One shaft is to carry a servo motor's rotor and drive an 88-tooth wheel directly: module 1.25, 20°, 65.6 mm centres, 17 teeth on our side. Positions run from the motor's mounting face, positive into the motor.

- Wheel's teeth: −49 to −28 mm, the driving part from −42
- Lip seal for 25 mm: −3.5 to 3.5
- Bearing, 25 mm bore: 5 to 20
- Rotor, 28 mm bore: 37 to 99
- Bearing, 20 mm bore: 125 to 139
- Brake disc, 15 mm bore, 5 × 5 × 14 key: 145 to 162
- Encoder magnet's holder, M6 stud: seated at 170

The seal and its flange are fitted before the shaft, which enters teeth first. Torque peaks at 18 Nm, speed at 4,000 rpm. The teeth run in oil. 750 yearly.

The pinion is cut on the shaft, so there is no coupling to slip or add play. Its tip circle is 23.75 mm, smaller than the 25 mm seal land, but the free lip is tighter than the land too: a 25 mm shaft should enter it at 22.5 mm or less. Bare teeth could cut it, so they go through under a thin greased sleeve, at most 24.9 mm outside and with a nose tapered to under 22.5 mm, which is then drawn off over the teeth.

The material is 16MnCr5, turned and hobbed, then case-hardened from the teeth to the front bearing; the seats are ground afterwards. Behind the teeth a neck 15 mm long and 17.6 mm thick lets the hob run out. It is also the weakest section: at peak torque the tooth force is 1.8 kN, 23 mm away, which bends it to about 80 MPa.

A 32 mm collar between front bearing and rotor is the shoulder for both. From there the shaft steps down to the rear, so rotor, bearing and brake disc go on from that end. The rotor seat is 28.04 mm, a press fit. An M6 thread in the end takes the magnet's holder on the axis.

The part in FreeCAD (millimetres):

```python
"""Rotor shaft."""

import math
import FreeCAD as App
import Part
from FreeCAD import Vector


def polar(radius, angle):
    return radius * math.cos(math.radians(angle)), radius * math.sin(math.radians(angle))


PITCH = {3: 0.5, 4: 0.7, 5: 0.8, 6: 1, 8: 1.25, 10: 1.5, 12: 1.75, 16: 1.5}
TAP_DRILL = {3: 2.5, 4: 3.3, 5: 4.2, 6: 5, 8: 6.8, 10: 8.5, 12: 10.2, 16: 14.5}
RUN_ON = 3
TIGHT, SLIP, LEAD_IN = 0.02, 0.04, 0.5
FAST_MODULE = 1.25
PINION_TEETH = 17
BACKLASH = 0.06  # a gear: room for the quench, since the teeth are not ground after it; a sprung part of the mating wheel takes it up
COUNTER_BEARING = (20, 47, 14)
PINION_FACE, HOB_ROOM = (139, 161), 15  # the pinion is cut on the motor's shaft, and a neck lets the hob run out
MOTOR_Z = 188
FRONT_BEARING = (25, 52, 15)
MOTOR_SEAL = (25, 40, 7)
FRONT_Z = 5
REAR_Z = 125
BRAKE_Z = 143
STATOR_Z = (37, 99)
ROTOR_BORE = 28
BRAKE_SEAT = 15
BRAKE_KEY = (5, 5, 14)
BRAKE_KEY_Z = 153
ROTOR_END = 170


def broken(profile):
    """A turned profile of (r, z) or (r, z, chamfer), with its chamfers drawn out."""
    out = []
    for before, here, after in zip(profile[-1:] + profile[:-1], profile, profile[1:] + profile[:1]):
        if len(here) == 2:
            out.append(here)
        else:
            out += [tuple(h + (q - h) * here[2] / math.dist(p[:2], here[:2]) for h, q in zip(here[:2], p)) for p in (before, after)]
    return out


def half_section(profile):
    """The face that is revolved about z."""
    points = [Vector(r, 0, z) for r, z in broken(profile)]
    return Part.Face(Part.makePolygon(points + points[:1]))


def turned(face):
    return face.revolve(Vector(0, 0, 0), Vector(0, 0, 1), 360)


def groove(r0, r1, z0, z1):
    return half_section([(r0, z0), (r1, z0), (r1, z1), (r0, z1)])


def tip_radius(module, teeth):
    return module * (teeth + 2) / 2


def tooth_gaps(module, teeth, z, backlash=BACKLASH):
    """What the hob takes from a blank: 20 degree involute gaps, with a tooth on +x."""
    pitch, pressure = module * teeth / 2, math.radians(20)
    base, root, top = pitch * math.cos(pressure), pitch - 1.25 * module, tip_radius(module, teeth) + 0.1
    involute = lambda r: math.tan(math.acos(base / r)) - math.acos(base / r)
    half = lambda r: math.degrees((math.pi * module / 2 + backlash) / (2 * pitch) - involute(pitch) + involute(max(r, base)))
    start, gaps = max(base, root), []
    for k in range(teeth):
        at = lambda r, side: Vector(*polar(r, (k + 0.5) * 360 / teeth + side * half(r)), z)
        middle = (start + top) / 2
        edges = [Part.Arc(at(start, 1), at(middle, 1), at(top, 1)).toShape(),
                 Part.Arc(at(top, 1), at(top + 0.2, 0), at(top, -1)).toShape(),
                 Part.Arc(at(top, -1), at(middle, -1), at(start, -1)).toShape()]
        floor = [at(start, -1), at(root, -1), at(root, 1), at(start, 1)] if start > root else [at(root, -1), at(root, 1)]
        edges += [Part.makeLine(a, b) for a, b in zip(floor, floor[1:])]
        gaps.append(Part.Face(Part.Wire(edges)))
    return gaps


def tapped(d, depth):
    """A tapped hole along -z, with the drilled room under it."""
    under = [(TAP_DRILL[d] / 2, -depth), (TAP_DRILL[d] / 2, -depth - RUN_ON * PITCH[d]), (0, -depth - RUN_ON * PITCH[d] - 0.18 * TAP_DRILL[d])]
    return turned(half_section([(0, 0), (d / 2, 0), (d / 2, -depth), *under]))


def key_seat(key, shaft_d, z):
    """Where a parallel key lies on its shaft: on +x, sunk by DIN 6885."""
    x = shaft_d / 2 - {5: 3, 6: 3.5, 8: 4, 14: 5.5}[key[0]]
    r, end = key[0] / 2, key[2] / 2
    low, high = z - end + r, z + end - r
    outline = Part.Wire([
        Part.makeLine(Vector(x, r, low), Vector(x, r, high)),
        Part.Arc(Vector(x, r, high), Vector(x, 0, z + end), Vector(x, -r, high)).toShape(),
        Part.makeLine(Vector(x, -r, high), Vector(x, -r, low)),
        Part.Arc(Vector(x, -r, low), Vector(x, 0, z - end), Vector(x, r, low)).toShape(),
    ])
    return Part.Face(outline).extrude(Vector(key[1], 0, 0))


JOURNAL = (COUNTER_BEARING[0] + TIGHT / 2) / 2
CLIP_Z = FRONT_Z + FRONT_BEARING[2]
PINION_Z = [z - MOTOR_Z for z in PINION_FACE]
SEAL_LAND, PINION_TIP = (MOTOR_SEAL[0] - SLIP) / 2, tip_radius(FAST_MODULE, PINION_TEETH)  # the teeth are smaller than the land, but pass the seal's free lip only under a fitting sleeve
PINION_NECK = (8.8, 13, PINION_Z[1], PINION_Z[1] + HOB_ROOM)
ROTOR_SHAFT = [(0, PINION_Z[0]), (PINION_TIP, PINION_Z[0]), (PINION_TIP, PINION_NECK[3]), (SEAL_LAND, PINION_NECK[3] + 2), (SEAL_LAND, FRONT_Z - 0.5),
               ((FRONT_BEARING[0] + TIGHT / 2) / 2, FRONT_Z), ((FRONT_BEARING[0] + TIGHT / 2) / 2, CLIP_Z), (16, CLIP_Z, 0.3), (16, STATOR_Z[0], 0.3), ((ROTOR_BORE + 2 * TIGHT) / 2, STATOR_Z[0]),
               ((ROTOR_BORE + 2 * TIGHT) / 2, STATOR_Z[1], LEAD_IN), (13, STATOR_Z[1]), (13, REAR_Z, 0.3), (JOURNAL, REAR_Z), (JOURNAL, BRAKE_Z + 2, LEAD_IN),
               ((BRAKE_SEAT + TIGHT) / 2, BRAKE_Z + 2), ((BRAKE_SEAT + TIGHT) / 2, ROTOR_END, LEAD_IN), (0, ROTOR_END)]

shaft = turned(half_section(ROTOR_SHAFT))
shaft.rotate(Vector(0, 0, 0), Vector(0, 0, 1), 180)  # the seam falls in a tooth gap, so no tooth tip is split
shaft = shaft.cut(turned(groove(*PINION_NECK)))
shaft = shaft.cut([gap.extrude(Vector(0, 0, PINION_Z[1] - PINION_Z[0])) for gap in tooth_gaps(FAST_MODULE, PINION_TEETH, PINION_Z[0])])
shaft = shaft.cut(key_seat(BRAKE_KEY, BRAKE_SEAT, BRAKE_KEY_Z))
shaft = shaft.cut(tapped(6, 11).translated(Vector(0, 0, ROTOR_END)))

result = shaft
Part.show(result)
```
